A small car's gear case needs its wheel-side half, which carries the output shaft. Measure x ahead of that shaft, y across, z outward from the seam.

- Output shaft: 7 mm journal at x 0. Its 9 mm collar ends at z 7.2. A shove on the wheel loads the bearing with 11 N.
- Standing 2 mm pin at x 11.25, ending at z 9, or up to 0.5 further.
- Gears turn about the shaft and the pin, above the seam up to 15.8 across and up to z 7.2.
- Inner half: 22.4 wide, x −11.2 to 26, socket to 38. Its 1.5 mm pegs, 2 long, stand at (−8.7, ±8.7) and (24.3, ±9.2).
- Two screws 2 x 14 at (23.5, ±6), heads 3.5 across; they may reach 6.5 past the seam.
- Motor: axis along x at z −1.5, front face at x 26, 20.1 round, 15.1 over flats, boss 6.1.
- Elastic strap, 0.7 thick with a 5.6 wide window, pulling toward +x from x 31.8.
- 3 mm through holes at (20.6, ±8.75).
- The wheel turns at z 15.
- Yearly need: 200,000.

The shaft's bearing settles this half. It is moulded in ABS, with 1.3 mm walls round the gears and a depth of 8.6. A wall alone is a short bearing, so a neck 0.8 high round the hole lengthens it to 2.1. Less the lead-in, 11 N on 7 x 1.8 mm is 0.9 MPa. The bore is 7.2, which leaves running play.

The front pin outreaches the wall, so a 4 mm peg outside holds its seat. The seat ends at z 9.6, just past the longest pin, and leaves 1 mm of plastic over it. The wheel still clears the peg by 4.4.

The screw heads sit 1.1 deep in 3.7 mm recesses. That puts their seats at z 7.5 and their points exactly 6.5 past the seam.

Holes of 1.6 take the pegs. The rear posts are cored from inside and the front corners from outside, since thick plastic there would sink. The motor's trough and the strap's hook draw with the mould: a window under the hook's lip lets the core through.

The model, in build123d:

```python
"""Outer shell, standing on the seam at z = 0. SEAM, the faces, SCREW_SEAT and PIN_FOOT are heights from the motor's axis, 1.5 below the seam."""

import math
from build123d import *

UP = (Align.CENTER, Align.CENTER, Align.MIN)
DOWN = (Align.CENTER, Align.CENTER, Align.MAX)
SIDES = (-1, 1)  # the two sides across y; x points ahead of the output shaft
DRAFT = 1
SLIGHT_DRAFT = 0.6  # in seats, on ribs and in bores
CASE_W = 22.4
CASE_FRONT = 26
CASE_R = 4
INNER_FACE, SEAM, OUTER_FACE = -8.7, 1.5, 10.1
CASE_WALL = 1.3
OUTER_FLOOR = OUTER_FACE - CASE_WALL
SOCKET_END = 38
SOCKET_FLAT = -INNER_FACE
MOTOR_PLAY = 0.05
MOUNT_X, MOUNT_PITCH, MOUNT_HOLE, MOUNT_BOSS = 20.6, 17.5, 3, 5  # TT gear motor's M3 mounting holes
SCREW_X, SCREW_PITCH, SCREW_BOSS = 23.5, 12, 4.2
CASE_SCREW_D = 2
CASE_SCREW_HEAD = 3.5
SCREW_SEAT = OUTER_FACE - 1.1
DOWELS = [(x, side * y) for x, y in ((-8.7, 8.7), (24.3, 9.2)) for side in SIDES]
DOWEL_D, DOWEL_L, DOWEL_POST = 1.5, 2, 3.6
DOWEL_RELIEF = 3.6
PEG_D, PEG_H = 4, 2
NECK_D, NECK_H = 9.6, 0.8  # round the output shaft
HOOK_TIP, HOOK_THROAT, HOOK_BACK = 30.3, 31.8, 33.3
HOOK_W, HOOK_GAP, HOOK_H = 5, 1, 2
PIN_D, PIN_L, PIN_FOOT, PIN_BOSS = 2, 18, -7.5, 4.4
PIN_EXCESS = 0.5  # ISO 2338 lets the pin be that much longer, and its seat has room for it
MODULE = 0.5
PINION_TEETH, WHEEL_TEETH = 15, 30  # the third and the fourth stage
PIN_X = MODULE * (PINION_TEETH + WHEEL_TEETH) / 2
RUN_PLAY, END_PLAY = 0.2, 0.1
JOURNAL_D = 7  # the output shaft's, which runs in this shell
MOTOR_D, MOTOR_FLATS = 20.1, 15.1
MOTOR_BOSS_D = 6.1


def lean(height, draft=DRAFT):
    return height * math.tan(math.radians(draft))


def drafted_block(x0, x1, width, height, draft=DRAFT, rear_radius=0):
    with BuildPart(mode=Mode.PRIVATE) as block:
        with BuildSketch() as plan:
            with Locations(((x0 + x1) / 2, 0)):
                Rectangle(x1 - x0, width)
            if rear_radius:
                fillet(plan.vertices().group_by(Axis.X)[0], rear_radius)
        extrude(amount=height, taper=draft)
    return block.part


def trough(x0, x1, radius, flat, axis):
    """A shell's share of the motor's section, round with a flat, from x0 to x1."""
    knee = (radius - lean(axis + 0.3), axis + 0.3) if axis > 0 else (radius, 0)
    shoulder = (math.sqrt(radius**2 - flat**2), axis + flat)
    with BuildPart(mode=Mode.PRIVATE) as bar:
        with BuildSketch(Plane.YZ.offset(x0)):
            with BuildLine():
                if axis > 0:
                    Line((radius, 0), knee)
                RadiusArc(knee, shoulder, -radius)
                mirror(about=Plane.YZ)
                Line(shoulder, (-shoulder[0], shoulder[1]))
                Line((-radius, 0), (radius, 0))
            make_face()
        extrude(amount=x1 - x0)
    return bar.part


def motor_room(axis):
    radius, flat = MOTOR_D / 2 + 2 * MOTOR_PLAY, MOTOR_FLATS / 2 + MOTOR_PLAY
    start, end = CASE_FRONT - lean(axis + flat, SLIGHT_DRAFT), SOCKET_END + 2
    with BuildPart(mode=Mode.PRIVATE) as room:
        add(trough(start, end, radius, flat, axis))
        add(drafted_block(start, end, 2 * CASE_W, CASE_W, SLIGHT_DRAFT), mode=Mode.INTERSECT)
    return room.part


def gear_room(depth, axis, pin_bosses):
    floor, half = depth - CASE_WALL, CASE_W / 2 - CASE_WALL
    posts = [(place, DOWEL_POST, 0) for place in DOWELS]
    posts += [((MOUNT_X, side * MOUNT_PITCH / 2), MOUNT_BOSS, 0) for side in SIDES]
    posts += [((SCREW_X, side * SCREW_PITCH / 2), SCREW_BOSS, 0) for side in SIDES]
    posts += [((x, 0), PIN_BOSS, top) for x, top in pin_bosses]
    with BuildPart(mode=Mode.PRIVATE) as room:
        add(drafted_block(-half, CASE_FRONT - CASE_WALL, 2 * half, floor, rear_radius=CASE_R - CASE_WALL))
        fillet(room.edges().group_by(Axis.Z)[-1], 0.4)
        for place, size, top in posts:
            with Locations((*place, top)):
                Cone(size / 2, size / 2 + lean(floor - top), floor - top, align=UP, mode=Mode.SUBTRACT)
    return room.part


def case_shell(depth, axis, pin_bosses=()):
    flat = axis + SOCKET_FLAT
    with BuildPart(mode=Mode.PRIVATE) as shell:
        add(drafted_block(-CASE_W / 2, CASE_FRONT, CASE_W, depth, rear_radius=CASE_R))
        fillet(shell.edges().group_by(Axis.Z)[-1].sort_by(Axis.X)[:-1], 0.4)
        socket = trough(CASE_FRONT - 1, SOCKET_END, CASE_W / 2 - 0.05, SOCKET_FLAT, axis)
        add(socket & drafted_block(0, SOCKET_END, 2 * CASE_W, CASE_W))
        add(gear_room(depth, axis, pin_bosses), mode=Mode.SUBTRACT)
        add(motor_room(axis), mode=Mode.SUBTRACT)
        saddle = MOTOR_BOSS_D / 2 + MOTOR_PLAY  # centres the motor by its boss
        add(trough(CASE_FRONT - 2, CASE_FRONT + 1, saddle + MOTOR_PLAY, saddle, axis), mode=Mode.SUBTRACT)
        # strap hook, and under its lip the window through which the core forms it
        with BuildSketch(Plane.XZ) as hook:
            Polygon((HOOK_TIP, flat + HOOK_GAP), (HOOK_THROAT, flat + HOOK_GAP), (HOOK_THROAT, flat), (HOOK_BACK, flat), (HOOK_BACK, flat + HOOK_H), (HOOK_TIP, flat + HOOK_H), align=None)
            fillet(hook.vertices().group_by(Axis.Y)[-1].sort_by(Axis.X)[-1], 1)
        extrude(amount=HOOK_W / 2, both=True)
        with Locations(((HOOK_TIP + HOOK_THROAT) / 2, 0, flat)):
            Box(HOOK_THROAT - HOOK_TIP, HOOK_W, 2, align=DOWN, mode=Mode.SUBTRACT)
        with Locations(*[(MOUNT_X, side * MOUNT_PITCH / 2) for side in SIDES]):
            Cone(MOUNT_HOLE / 2 + lean(depth, SLIGHT_DRAFT), MOUNT_HOLE / 2, depth, align=UP, mode=Mode.SUBTRACT)
    return shell.part


depth, seat = OUTER_FACE - SEAM, SCREW_SEAT - SEAM
with BuildPart() as shell:
    add(case_shell(depth, -SEAM))
    with Locations((0, 0, depth)):
        Cone(NECK_D / 2, NECK_D / 2 - 0.2, NECK_H, align=UP)
    with Locations((PIN_X, 0, depth)):
        Cylinder(PEG_D / 2, PEG_H, align=UP)
    chamfer(shell.edges().group_by(Axis.Z)[-1], 0.3)
    with Locations((0, 0, depth - CASE_WALL)):
        Cylinder((JOURNAL_D + RUN_PLAY) / 2, CASE_WALL + NECK_H, align=UP, mode=Mode.SUBTRACT)
        Cone(JOURNAL_D / 2 + 0.4, JOURNAL_D / 2, 0.4, align=UP, mode=Mode.SUBTRACT)
    with Locations((PIN_X, 0, depth - CASE_WALL)):  # the peg is the front pin's seat
        Cylinder(PIN_D / 2 + 0.05, PIN_FOOT + PIN_L + PIN_EXCESS + END_PLAY - OUTER_FLOOR, align=UP, mode=Mode.SUBTRACT)
        Cone(PIN_D / 2 + 0.35, PIN_D / 2, 0.35, align=UP, mode=Mode.SUBTRACT)
    with Locations(*[(SCREW_X, side * SCREW_PITCH / 2) for side in SIDES]):
        Cone(CASE_SCREW_D / 2 + 0.2, CASE_SCREW_D / 2 + 0.1, seat, align=UP, mode=Mode.SUBTRACT)
        with Locations((0, 0, seat)):
            Cylinder(CASE_SCREW_HEAD / 2 + 0.1, depth - seat, align=UP, mode=Mode.SUBTRACT)
    with Locations(*DOWELS):
        Cylinder(DOWEL_D / 2 + 0.05, DOWEL_L + 0.6, align=UP, mode=Mode.SUBTRACT)
    with Locations(*[(x, y) for x, y in DOWELS if x < 0]):  # the rear posts are cored against sink
        Cone(DOWEL_D / 2 + 0.05, DOWEL_D / 2 - 0.05, depth - CASE_WALL, align=UP, mode=Mode.SUBTRACT)
    with Locations(*[(x, y, depth) for x, y in DOWELS if x > 0]):  # the front corners are cored from outside
        Cone(0.55, 0.6, DOWEL_RELIEF, align=DOWN, mode=Mode.SUBTRACT)

result = shell.part
```
